Design a robot vacuum's movable front; 200,000 yearly. Datum: robot centre on the floor, nose toward -y, mm.

A touch moves it 4 rearward or swings it 1.25°. It continues the rear shell: R160, top 89, front edge y 4.7. Glides at ±25 and ±70° off the nose carry it at R143.5 to 145.5, z 85.9; inboard, a bead reaches R138. Stop lugs have fronts of R156.4 centred on y 4.

A strip below, upper face z 23, takes ST2.2 screws entering 5.1 at (±45, -149.5), (±124, -95), (±156.2, -11). Springs with 5.2 bore press at x ±33, z 34, y -151.5. Optical slots, 5 wide, lie at x ±58, z 30.5 to 40; break their beams (y -124) after 2.

A 1.9 thick dark window is bonded outside, z 34.3 to 64.7, ending at y -20.3. Behind it, at z 52.2, sender-receiver pairs face 0, ±24 and ±48° off the nose, and beacon receivers ±13°.

One moulded shell carries most of what must move together. PC-ABS takes knocks and a gloss finish. The mould opens along the direction of travel, so spring seats, vanes and sensor openings all draw that way; a slide forms the lower edge and its screw holes.

The wall is 3.6 mm at the foot. Its inner face, R156.4, lands on the stop lugs after 4 mm. The top curls inward to R142.5 and lies 0.3 to 0.4 mm above the glides at rest. Pushed in, it only just clears them, and clears the bead by 0.5 mm.

Pegs 4.8 mm across at the root and 5 mm long hold the springs. The vanes end at y -126, 2 mm short of the beams, and taper to about 1.6 mm, which leaves room in the 5 mm slots when the bumper swings.

The window's recess leaves 1.3 mm of wall. Each sensor pair gets two openings with a bar of about 3.7 mm between, which masks light reflected by the window. Each beacon receiver has one opening.

CAD program (build123d, mm):

```python
"""Bumper."""

from math import cos, radians, sin
from build123d import *

WALL = 3
DRAFT = 1
RIB_DRAFT = 0.6
SHUT_OFF = 3
OUT = 200  # well outside the body
SMALL_PILOT = 1.8
SIDES = (1, -1)
R_BODY = 160
HEIGHT = 89
Z_STRIP = 23
R_CROWN = 142.5
Y_BUMPER = -2
R_BUMPER_IN = 156.4
R_WINDOW, Z_WINDOW, Y_WINDOW = 157.7, (34, 65), -20
STRIP_SCREWS = [(45, -149.5), (124, -95), (156.2, -11)]
X_BUMPER_SPRING, Y_BUMPER_SPRING, Z_BUMPER_SPRING = 33, (-151.5, -131.5), 34
X_VANE, Y_BUMP_SWITCH, Z_BUMP_SWITCH = 58, -124, 27
OBSTACLE_ANGLES = (0, 24, -24, 48, -48)
Z_OBSTACLE = 52.2
DOCK_ANGLES = (13, -13)
ADD, CUT, KEEP = Mode.ADD, Mode.SUBTRACT, Mode.INTERSECT
ARC = "arc"
ALONG_X = Plane.YZ  # sketch in y, z
ALONG_Y = Plane.XZ  # sketch in x, z; its normal points to the nose, -y


def outline(*points, radius=0):
    """A closed outline; a point marked ARC is the middle of an arc between its neighbours."""
    if sum(a[0] * b[1] - a[1] * b[0] for a, b in zip(points, (*points[1:], points[0]))) < 0:
        points = points[::-1]
    edges = []
    for before, point, after in zip((points[-1], *points), points, (*points[1:], points[0])):
        if ARC in point:
            edges.append(Edge.make_three_point_arc(before, point[:2], after))
        elif ARC not in after:
            edges.append(Edge.make_line(point, after))
    with BuildSketch() as sketch:
        add(Face(Wire(edges)))
        if radius:
            fillet(sketch.vertices(), radius)
    return sketch.sketch


def rect(x0, x1, y0, y1, radius=0):
    return outline((x0, y0), (x1, y0), (x1, y1), (x0, y1), radius=radius)


def centred(width, height, radius=0, at=(0, 0)):
    return rect(at[0] - width / 2, at[0] + width / 2, at[1] - height / 2, at[1] + height / 2, radius)


def rounds(d, *places):
    with BuildSketch() as sketch:
        with Locations(*(places or [(0, 0)])):
            Circle(d / 2)
    return sketch.sketch


def merged(*sketches, less=()):
    with BuildSketch() as sketch:
        for part in sketches:
            add(part)
        for part in less:
            add(part, mode=CUT)
    return sketch.sketch


def both(sketch):
    """A sketch and its mirror image on the other side of the robot."""
    return merged(sketch, sketch.mirror(Plane.YZ))


def pairs(places):
    return [(side * p[0], p[1]) for p in places for side in SIDES]


def pad(sketch, start, end, draft=0, mode=ADD, on=Plane.XY, rim=0):
    """Extrudes a sketch from start to end along the plane's normal; the draft narrows it toward the end, and rim rounds it there."""
    with BuildPart() as prism:
        extrude(sketch, amount=abs(end - start), taper=draft)
        if rim:
            fillet(prism.edges().group_by(Axis.Z)[-1], rim)
    add(on.offset(start) * (prism.part if end > start else prism.part.mirror(Plane.XY)), mode=mode)


def lathe(*points, mode=ADD, on=Plane.XY):
    """Revolves an outline of (radius, height) about the plane's normal."""
    with BuildPart() as ring:
        revolve(Plane.XZ * outline(*points), Axis.Z)
    add(on * ring.part.rotate(Axis.Z, 90), mode=mode)


def between(outer, inner, t):
    """The outline at depth t of a wall, from its outer and inner face."""
    return [(a[0] + (b[0] - a[0]) * t / WALL, a[1] + (b[1] - a[1]) * t / WALL, *a[2:]) for a, b in zip(outer, inner)]


def crown(t, r_edge, z_foot, r_inner=None):
    """The side wall and rounded rim at depth t, from the foot up and in to the rim's inner edge."""
    outer = [(R_BODY, z_foot), (R_BODY - 0.6, 78), (155.8, 85), (154.8, 85.3), (154.4, 86.1), (149.5, 88.15, ARC), (r_edge + 1, HEIGHT), (r_edge, HEIGHT)]
    inner = [(r_inner or R_BODY - WALL, z_foot), (r_inner or R_BODY - 0.6 - WALL, 77.3), (153.6, 83.5), (152.8, 84.2), (150.8, 85.7), (147.5, 86.1, ARC), (r_edge + 1, 86.3), (r_edge, 86.3)]
    return between(outer, inner, t)


def window_band(grow):
    low, high = Z_WINDOW[0] - grow, Z_WINDOW[1] + grow
    with BuildPart() as band:
        lathe((R_WINDOW, low + 0.2), (R_BODY + 2, low - 0.2), (R_BODY + 2, high + 0.2), (R_WINDOW, high - 0.2))
        end = Y_WINDOW + grow
        pad(outline((-OUT, low - 2), (end - 9, low - 2), (end - 2.4, low + 1.6, ARC), (end, low + 7), (end, high - 7), (end - 2.4, high - 1.6, ARC), (end - 9, high + 2), (-OUT, high + 2)), -OUT, OUT, mode=KEEP, on=ALONG_X)
    return band.part


spring_front, _ = Y_BUMPER_SPRING
section = crown(0, R_CROWN, Z_STRIP) + crown(WALL, R_CROWN, Z_STRIP, R_BUMPER_IN)[::-1]
with BuildPart() as fittings:
    for x, y in STRIP_SCREWS:
        pad(both(rect(x - 2.6, x + 2.6, Z_STRIP - 2, Z_STRIP + 8)), -y + 24, -y - 2.1, DRAFT, on=ALONG_Y)
    seats = pairs([(X_BUMPER_SPRING, Z_BUMPER_SPRING)])
    pad(rounds(7.4, *seats), R_BODY, -spring_front, DRAFT, on=ALONG_Y)
    pad(rounds(4.8, *seats), -spring_front, -spring_front - 5, SHUT_OFF, on=ALONG_Y)
    pad(both(centred(2.3, 7, at=(X_VANE, Z_BUMP_SWITCH + 8.3))), R_BODY, -Y_BUMP_SWITCH + 2, RIB_DRAFT, on=ALONG_Y)
    pad(rounds(2 * R_BUMPER_IN + 2), Z_STRIP, HEIGHT, mode=KEEP)
with BuildPart() as bumper:
    lathe(*section)
    pad(rect(-OUT, OUT, -OUT, Y_BUMPER), 0, HEIGHT + 1, mode=KEEP)
    add(fittings.part)
    add(window_band(0), mode=CUT)
    # two apertures for each obstacle sensor; the bar between them masks the window's reflection
    apertures = merged(*(centred(11 * cos(radians(a)), 16, 2, (R_BUMPER_IN * sin(radians(a)), Z_OBSTACLE)) for middle in OBSTACLE_ANGLES for a in (middle - 2.7, middle + 2.7)))
    pad(apertures, 60, OUT, mode=CUT, on=ALONG_Y)
    pad(merged(*(centred(10, 14, 2, (R_BUMPER_IN * sin(radians(a)), Z_OBSTACLE)) for a in DOCK_ANGLES)), 60, OUT, mode=CUT, on=ALONG_Y)  # for the dock's beacon
    pad(rounds(SMALL_PILOT, *pairs(STRIP_SCREWS)), Z_STRIP, Z_STRIP + 6.5, RIB_DRAFT, CUT)

result = bumper.part
```
